Where a servo's flat lead leaves its case, this part has to seal against splashes and grit, take pulls on the lead and keep it from kinking at the edge. The lead is three Ø1.3 wires side by side at 1.3 mm pitch; taking its centre at the case's outer face as datum, it passes a notch 5.6 mm wide in a 1.9 mm wall, from 1.5 mm below to 1.5 mm above, which the upper case closes when screwed down. The inner 0.8 mm of that wall rises further as a lip with the same 5.6 mm gap, towards a circuit board whose underside lies 3.5 mm above the datum and needs pressing into its seat. A seam ring, an O-ring of 0.6 mm cord, lies round the outside of the lip in a rebate of the upper case, and needs backing where it crosses the gap. Expect grease inside, weather outside, and 10,000 a year.

Sealing all round a split opening calls for rubber that the closing case squeezes. NBR stands grease, and it is moulded with a side core for the wires. Plain NBR cracks in ozone and sunlight, though, so for the weather outside it must be ordered as a blend with PVC, which still stands grease.

The neck is moulded 6.0 × 3.4 mm for a 5.6 × 3.0 mm notch, so it is pressed by 0.2 mm on every side. The wire holes are 1.1 mm for 1.3 mm wires, joined by a 0.5 mm slit for the lead's webs; closing the case tightens them further.

A 7 × 4 mm collar outside and a keeper inside, each 0.9 mm thick, trap the wall between them, which holds the grommet against pulls on the lead. The sleeve beyond the collar is 4.8 mm long and tapers, which spreads the bend.

A tongue 0.8 mm thick fills the gap in the lip and backs the seam ring there. It rises to 3.7 mm, 0.2 mm past the board's face, and so presses the board home without a separate clip.

The model, in FreeCAD:

```python
"""Grommet. x = 0 is the case's end face, and the lead runs along x."""

import math
import FreeCAD as App
import Part
from FreeCAD import Vector

LENGTH = 40.0
OUTPUT_X = -10.0
MOUTH_HALF, MOUTH_R = 8.9, 3.5  # eight-sided mouth that takes a lip: half width, corner radius
LIP_WALL = 0.8
LIP_H = 1.9
BOARD_PLAY = 0.1
WIRE_D = 1.3
NECK_W, NECK_H = 5.6, 3.0
COLLAR_W, COLLAR_H, COLLAR_THICK = 7.0, 4.0, 0.9
SLEEVE_L, SLEEVE_H, SLEEVE_TAPER, SLEEVE_R = 4.8, 3.2, 1.5, 0.7
KEEPER_THICK = 0.9  # the grommet's flange inside the wall
NECK_SQUEEZE, WIRE_SQUEEZE, RIBBON_WEB = 0.2, 0.1, 0.5  # the grommet is drawn free; the notch squeezes it onto the lead by a quarter
ROOM_HALF = MOUTH_HALF - LIP_WALL
WALL, MOUTH_DEPTH = LENGTH / 2 + OUTPUT_X - ROOM_HALF, LIP_H + BOARD_PLAY


def outline(*pieces):
    """Closed wire of corners (one point) and arcs (three points), joined by straight lines."""
    edges = []
    for piece, following in zip(pieces, pieces[1:] + pieces[:1]):
        if len(piece) == 3:
            edges.append(Part.Arc(*piece).toShape())
        edges.append(Part.LineSegment(piece[-1], following[0]).toShape())
    return Part.Wire(edges)


def arc(centre, radius, start, end):
    """Three points of an arc across x, with angles from y towards z."""
    return [centre + Vector(0, radius * math.cos(a), radius * math.sin(a))
            for a in (start, (start + end) / 2, end)]


def rounded_rectangle(x, width, height, radius):
    y, z = width / 2 - radius, height / 2 - radius
    centres = [(y, z), (-y, z), (-y, -z), (y, -z)]
    return outline(*[arc(Vector(x, cy, cz), radius, i * math.pi / 2, (i + 1) * math.pi / 2)
                     for i, (cy, cz) in enumerate(centres)])


def octagon_radius(half):
    return MOUTH_R + half - MOUTH_HALF


# Where the rounded corners of the case's eight-sided outlines begin, on the end face
CORNER_Y = (MOUTH_HALF - MOUTH_R) * math.tan(math.pi / 8)


def octagon_corner(half, start_y, end_y, z):
    """Three points on a rounded corner of the eight-sided outline, next to the end face."""
    radius = octagon_radius(half)
    centre_x = LENGTH / 2 + OUTPUT_X - half + radius
    return [Vector(centre_x - math.sqrt(radius ** 2 - (abs(y) - CORNER_Y) ** 2), y, z)
            for y in (start_y, (start_y + end_y) / 2, end_y)]


def lead_passage():
    """The grommet's hole for the flat lead, a little smaller than the three wires."""
    x, radius = -2 * SLEEVE_L, WIRE_D / 2 - WIRE_SQUEEZE
    web = math.asin(RIBBON_WEB / 2 / radius)
    passage = outline(
        arc(Vector(x, WIRE_D, 0), radius, web - math.pi, math.pi - web),
        arc(Vector(x, 0, 0), radius, web, math.pi - web),
        arc(Vector(x, -WIRE_D, 0), radius, web, 2 * math.pi - web),
        arc(Vector(x, 0, 0), radius, math.pi + web, 2 * math.pi - web),
    )
    return Part.Face(passage).extrude(Vector(4 * SLEEVE_L, 0, 0))


collar = Part.Face(rounded_rectangle(0, COLLAR_W, COLLAR_H, SLEEVE_R / 2)).extrude(Vector(-COLLAR_THICK, 0, 0))

sleeve_end = -COLLAR_THICK - SLEEVE_L
inset = SLEEVE_L * math.tan(math.radians(SLEEVE_TAPER))
sleeve = Part.makeLoft([
    rounded_rectangle(-COLLAR_THICK, NECK_W, SLEEVE_H, SLEEVE_R),
    rounded_rectangle(sleeve_end, NECK_W - 2 * inset, SLEEVE_H - 2 * inset, SLEEVE_R - inset),
], True, True)
end_edges = [e for e in sleeve.Edges if abs(e.CenterOfMass.x - sleeve_end) < 1e-3]
sleeve = sleeve.makeFillet(SLEEVE_R / 2, end_edges)

# Neck in the notch, and the tongue that closes the lip behind the seam ring and presses on the board
neck_w, neck_h = NECK_W + 2 * NECK_SQUEEZE, NECK_H + 2 * NECK_SQUEEZE
neck = Part.makeBox(WALL, neck_w, neck_h, Vector(0, -neck_w / 2, -neck_h / 2))

z = NECK_H / 2
tongue = Part.Face(outline(
    [Vector(WALL, -neck_w / 2, z)],
    [Vector(WALL, neck_w / 2, z)],
    octagon_corner(MOUTH_HALF, neck_w / 2, CORNER_Y, z),
    octagon_corner(MOUTH_HALF, -CORNER_Y, -neck_w / 2, z),
)).extrude(Vector(0, 0, MOUTH_DEPTH + NECK_SQUEEZE))

# Keeper behind the wall
z = -NECK_H / 2
keeper = Part.Face(outline(
    [Vector(WALL, -neck_w / 2, z)],
    octagon_corner(ROOM_HALF, -neck_w / 2, -COLLAR_W / 2, z),
    [Vector(WALL + KEEPER_THICK, -COLLAR_W / 2, z)],
    [Vector(WALL + KEEPER_THICK, COLLAR_W / 2, z)],
    octagon_corner(ROOM_HALF, COLLAR_W / 2, neck_w / 2, z),
    [Vector(WALL, neck_w / 2, z)],
)).extrude(Vector(0, 0, NECK_H))

grommet = collar.multiFuse([sleeve, neck, tongue, keeper]).removeSplitter()
grommet = grommet.cut(lead_passage()).removeSplitter()

result = grommet
Part.show(result)
```
